- Job: leads the discharge of a boiler's 3 bar safety valve to the wall, where the installer connects a drain.
- Datum: the pipe stop inside the valve's compression elbow, on its axis, 100 mm from the wall.
- Elbow: takes 15 mm pipe, 16 mm deep including the nut. It points level, at 45° toward the wall and to the right.
- Outlet: level and square to the wall, 33 mm to the right of the datum, ending 25 mm from the wall, for a 15 mm fitting.
- Room: it passes midway between two valves that stand 86 mm apart and are 35 mm across.
- Load: short bursts of water at up to 3 bar and 105 °C.
- Quantity: 20,000 a year.

Both ends call for 15 mm pipe, and the two directions differ by 45°, so one bend in one plane does it. I use copper tube with a 1 mm wall. It suits compression fittings and bends cold, and 3 bar stresses it to only 0.3 × 13/2 = 2 MPa.

The bend has a centre radius of 24 mm, 1.6 diameters, which a mandrel bender makes without flattening the tube.

That radius leaves 37 mm straight at the valve end. Sixteen of it sit in the elbow, and the other 21 let the nut slide back when the pipe is fitted. At the wall end 32 mm stays straight for the installer's fitting.

Between the valves the pipe has about 18 mm clear on each side, enough to leave it unsupported over this short run.

CAD program (OpenSCAD, mm):

```openscad
// Relief pipe.

$fn = 96;
eps = 0.01;

PIPE_WALL = 1;
PIPE_R = 24;
WATER_Y = -40;
RETURN_X = -126;
FLOW_X = -40;
FACE_Y = -24;
RELIEF_PORT = [46, 24];  // along the safety valve, below its axis
RELIEF_PIPE = 15;
RELIEF_END = -25;

RELIEF_DIR = [1, 1, 0] / sqrt(2);
RELIEF_KNEE = [RETURN_X, WATER_Y + FACE_Y - RELIEF_PORT[0], 0];
RELIEF_BEND = RELIEF_KNEE + [1, 1, 0] * (FLOW_X - RETURN_X) / 2;  // it runs to the wall between the service valves
RELIEF_START = RELIEF_KNEE + RELIEF_DIR * 14;

// the pipe starts at the origin
corner = RELIEF_BEND - RELIEF_START;
end_y = RELIEF_END - RELIEF_START.y;
tangent = PIPE_R * tan(45 / 2);
bend_start = corner - RELIEF_DIR * tangent;

// solid rod along the pipe's way, longer by extra at both ends
module way(r, extra = 0) {
    rotate([0, 90, 45])
        translate([0, 0, -extra])
            cylinder(r = r, h = norm(bend_start) + extra + eps);

    translate(corner + [-PIPE_R, tangent, 0])
        rotate(-45)
            rotate_extrude(angle = 45)
                translate([PIPE_R, 0])
                    circle(r);

    translate(corner + [0, tangent - eps, 0])
        rotate([-90, 0, 0])
            cylinder(r = r, h = end_y - corner.y - tangent + eps + extra);
}

difference() {
    way(RELIEF_PIPE / 2);
    way(RELIEF_PIPE / 2 - PIPE_WALL, extra = 1);
}
```
